- It makes a small helium valve gas-tight when no hose is connected. Datum: the valve head's outer face, z outward.
- It sits in a groove round the steel head, from z = -2.3 to -0.8, with a 12 mm core. The groove's outer lip is 14 mm across.
- The seat is a 45 degree cone, starting at 14.5 mm diameter and z = -1.2. Behind the groove, the head's metal land meets the same cone from 16.7 mm diameter and ends the travel.
- A spring closes the valve with 28 N; gas at 14 to 28 bar adds to it. With the vessel under vacuum, the air outside pushes the valve inward with 19 N, and it must stay tight.
- Helium with oil traces at 10 to 50 °C, plus one vacuum bake at 90 °C.
- Gas rushes past on opening and must not pull it out.
- 4,000 a year.

A loose ring could be blown out of so shallow a groove, so the rubber is moulded in place and bonded to the steel. CR tolerates the oil and the 90 °C bake.

Its face is a 45 degree cone parallel to the seat, standing 0.35 mm proud along the axis. That is 0.25 mm of squeeze square to the face before metal meets metal. The contact band runs from 14.5 to 15.5 mm diameter, 0.7 mm wide, which keeps the pressure on it high for a light spring.

Rubber changes shape but hardly its volume. The ring therefore ends at 15.5 mm diameter and leaves 0.6 mm of the groove's rear face free, so the squeezed rubber has somewhere to go. Whether 28 N alone brings the metal into contact is to be tested; the gas charge helps. Under vacuum only 28 - 19 = 9 N is left. Square to the cone that is 13 N on 33 mm² of band, about 0.4 MPa against 0.1 MPa of air, so it should hold; the test is to include this load.

The part in CadQuery (millimetres):

```python
"""Poppet seal. Bonded in the poppet's groove. Its cone stands proud of the metal one, with room behind it to bulge."""

import cadquery as cq

BODY_L = 35
MOUTH_DEPTH = 2.1
THROAT_D = 14.5
THROAT_L = 3.1
GASKET_Z = BODY_L - MOUTH_DEPTH
SEAT_Z = GASKET_Z - THROAT_L  # a 90 degree seat starts here
NOSE_Z = BODY_L - 4
NOSE_T = 0.8
SEAL_D, SEAL_BORE, SEAL_W, SEAL_PROUD = 15.5, 12, 1.5, 0.35
SEAL_END = NOSE_T + SEAL_W
LAND_R = THROAT_D / 2 + SEAT_Z - NOSE_Z + SEAL_END  # the head's metal cone meets the seat from here

seal = (
    cq.Workplane("XZ")
    .polyline([
        (SEAL_BORE / 2, -SEAL_END),
        (SEAL_D / 2, -SEAL_END),
        (SEAL_D / 2, LAND_R - SEAL_D / 2 + SEAL_PROUD - SEAL_END),
        (LAND_R + SEAL_PROUD - SEAL_W, -NOSE_T),
        (SEAL_BORE / 2, -NOSE_T),
    ])
    .close()
    .revolve(360, (0, 0, 0), (0, 1, 0))
)

result = seal
```
